On a screwdriving head, a suction nozzle surrounds the bit and slides up 15 mm as the screw goes in. I need the piece that carries this nozzle on its two guide rods.

From the bit's axis, the rods stand 19 mm to each side and 15 mm behind. They are 5 mm thick and end in M3 studs 15 mm long, which point down and take 4 mm lock nuts. A spring 7 mm across sits round each rod and bears on the holder's top; together they push with up to 7 N. The nozzle has an 8 mm spigot that enters from below, with a 13 mm collar under it, and must come out for bit changes. A tube fitting on the collar's front stands up before the holder, from 10.75 mm ahead of the bit's axis, and can be turned aside. The bit runs through the nozzle with only 0.15 mm of clearance on diameter, so the nozzle has to be centred on the bit at assembly. Keep it light. Quantity is 300 a year.

With 7 N to carry, stiffness and alignment matter more than strength. A flat piece of 6061-T6, milled and 10 mm thick, is enough: it guides the spigot over its full height and leaves 5 mm of each stud for the 4 mm lock nut.

The outline narrows from 48 mm across the rods to 14 mm at the front, which drops metal where nothing bears. Each rod hole is 5 mm from the nearest straight edges, so the 7 mm spring sits fully on the top face.

The stud holes are 3.4 mm. That gives the M3 studs 0.2 mm of play all round, and the fitter lets the nozzle centre itself on the bit before tightening the nuts.

An M3 set screw from the front face holds the spigot. It passes through 5 mm of metal. With the nozzle's tube fitting turned aside, loosening it frees the nozzle. A small chamfer below leads the spigot in.

CAD program (FreeCAD, mm):

```python
"""Nozzle holder."""

import FreeCAD as App
import Part
from FreeCAD import Vector

RODS = [(-19, 15), (19, 15)]
HOLDER_Z = (-43, -33)
SPIGOT_D = 8
CLEAR = {3: 3.4, 4: 4.5, 5: 5.5, 6: 6.6}


def lead_in(d, place, way, size=0.3):
    return Part.makeCone(d / 2 + size, d / 2, size, place, way)


low, high = HOLDER_Z
x, y = RODS[1]
points = [(-7, -9), (7, -9), (x + 5, y - 4), (x + 5, y + 5), (-x - 5, y + 5), (-x - 5, y - 4)]
outline = Part.makePolygon([Vector(px, py, low) for px, py in points + points[:1]])
holder = Part.Face(outline).extrude(Vector(0, 0, high - low))
holder = holder.makeFillet(3, [e for e in holder.Edges if e.BoundBox.ZLength > (high - low) / 2])

cuts = [
    Part.makeCylinder(SPIGOT_D / 2, high - low, Vector(0, 0, low)),
    lead_in(SPIGOT_D, Vector(0, 0, low), Vector(0, 0, 1)),
]
for rod_x, rod_y in RODS:  # the nozzle centres on the bit before the rods' nuts are tightened
    cuts.append(Part.makeCylinder(CLEAR[3] / 2, high - low, Vector(rod_x, rod_y, low)))
cuts.append(Part.makeCylinder(3 / 2, 9, Vector(0, -9, (low + high) / 2), Vector(0, 1, 0)))

for tool in cuts:
    holder = holder.cut(tool)

result = holder.removeSplitter()
Part.show(result)
```
